Design the sheet for the rotor core of an eight-pole motor. The core is 22 mm long and carries two rows of eight bonded arc magnets, each 11 mm long. A magnet has an inside radius of 13 mm and spans 41°. The second row must stand 7.5° round from the first, and the line can't measure or set that angle.

All dimensions are from the shaft's axis. The core is pressed on a seat of 17.030 to 17.042 mm. The seat has one lengthwise groove, 3.05 mm wide, with its floor 7.6 mm from the axis. Torque reaches 1.9 N m and reverses constantly, at up to 6,000 rpm, so the core must never work loose. End rings beside the core have Ø3 holes on a 23.2 mm circle at the eight pole centres.

Each motor takes 44 sheets, which makes 2.64 million a year. They should reach the line as packs, not loose.

Two different sheets would give the 7.5°, but one is enough if it can be turned over. Its poles stand 3.75° off the tab that runs in the shaft's groove. Two packs of 22 sheets, set back to back, then stand 7.5° apart without any adjustment.

The sheet is 0.5 mm M400-50A, stamped and stacked in the die by four dimples on a 22 mm circle. If every sheet had pegs, the die would lock each pack to the next. So one sheet in 22, the one at the pack's outer end, has four Ø1.19 holes punched right through in place of its dimples. The next sheet's pegs are 0.25 mm high and end inside these holes, so the pack's outer end is flat. The program builds this sheet as `end_lamination`; its result is the sheet for the other 21.

The outside is Ø26, to suit the magnets. Neighbouring magnets leave 4° between them, 0.9 mm at that radius. A rib 0.7 mm wide and 0.6 mm high fits there and places each magnet for bonding.

The bore is held to 16.965 to 17.020 mm, so even the loosest pack is 0.01 mm tight and reversing torque doesn't hammer the tab. The tab is 3 mm wide and 0.8 mm high, and clears the groove's floor by 0.1 mm.

CAD program (FreeCAD, mm):

```python
"""Rotor lamination. The poles stand half the stagger off the tab, so two packs back to back give the whole of it."""

import FreeCAD as App
import Part
from FreeCAD import Vector
from math import cos, radians, sin

SHEET = 0.5
DIMPLE_D, DIMPLE_H, DIMPLE_PRESS = 1.2, 0.25, 0.01  # half-sheared dimples lock each sheet to the next in the die
CORE_SEAT_D = 17
TAB_W = 3
TAB_H = 0.8
POLES, STAGGER = 8, 7.5
ROTOR_CORE_D, POLE_RIB_W, POLE_RIB_H = 26, 0.7, 0.6
DIMPLE_CIRCLE, DIMPLES = 22, 4
ORIGIN, UP = Vector(0, 0, 0), Vector(0, 0, 1)


def polar(r, angle):
    return r * cos(radians(angle)), r * sin(radians(angle))


def rounded_plate(length, width, radius):
    plate = Part.makeBox(length, width, SHEET, Vector(-length / 2, -width / 2, 0))
    return plate.makeFillet(radius, [e for e in plate.Edges if e.BoundBox.ZLength > SHEET / 2])


def dimpled_sheet(sheet, spots):
    """A lamination with a pit in its back, at z = 0, and a peg on its other face at each spot."""
    pits = [Part.makeCylinder((DIMPLE_D - DIMPLE_PRESS) / 2, DIMPLE_H, Vector(x, y, 0)) for x, y in spots]
    pegs = [Part.makeCylinder(DIMPLE_D / 2, DIMPLE_H, Vector(x, y, SHEET)) for x, y in spots]
    return sheet.cut(pits).multiFuse(pegs).removeSplitter()


ROTOR_DIMPLES = [polar(DIMPLE_CIRCLE / 2, STAGGER / 2 + (k + 0.5) * 360 / DIMPLES) for k in range(DIMPLES)]

# the seams of the rim and the bore lie under a rib and the tab
first_rib = STAGGER / 2 + 180 / POLES
disc = Part.makeCylinder(ROTOR_CORE_D / 2, SHEET).rotated(ORIGIN, UP, first_rib)
rib = rounded_plate(2 * POLE_RIB_H, POLE_RIB_W, 0.25).translated(Vector(ROTOR_CORE_D / 2, 0, 0))
disc = disc.multiFuse([rib.rotated(ORIGIN, UP, first_rib + k * 360 / POLES) for k in range(POLES)])
disc = disc.removeSplitter()
disc = disc.cut(Part.makeCylinder(CORE_SEAT_D / 2, SHEET).rotated(ORIGIN, UP, 90))
tab = rounded_plate(TAB_W, 2 * TAB_H, 0.25).translated(Vector(0, CORE_SEAT_D / 2, 0))
disc = disc.fuse(tab).removeSplitter()

lamination = dimpled_sheet(disc, ROTOR_DIMPLES)

# one sheet in 22, at the pack's outer end, has holes in place of dimples, so that the die doesn't lock it to the next pack
result = lamination  # the other 21
Part.show(result)
```
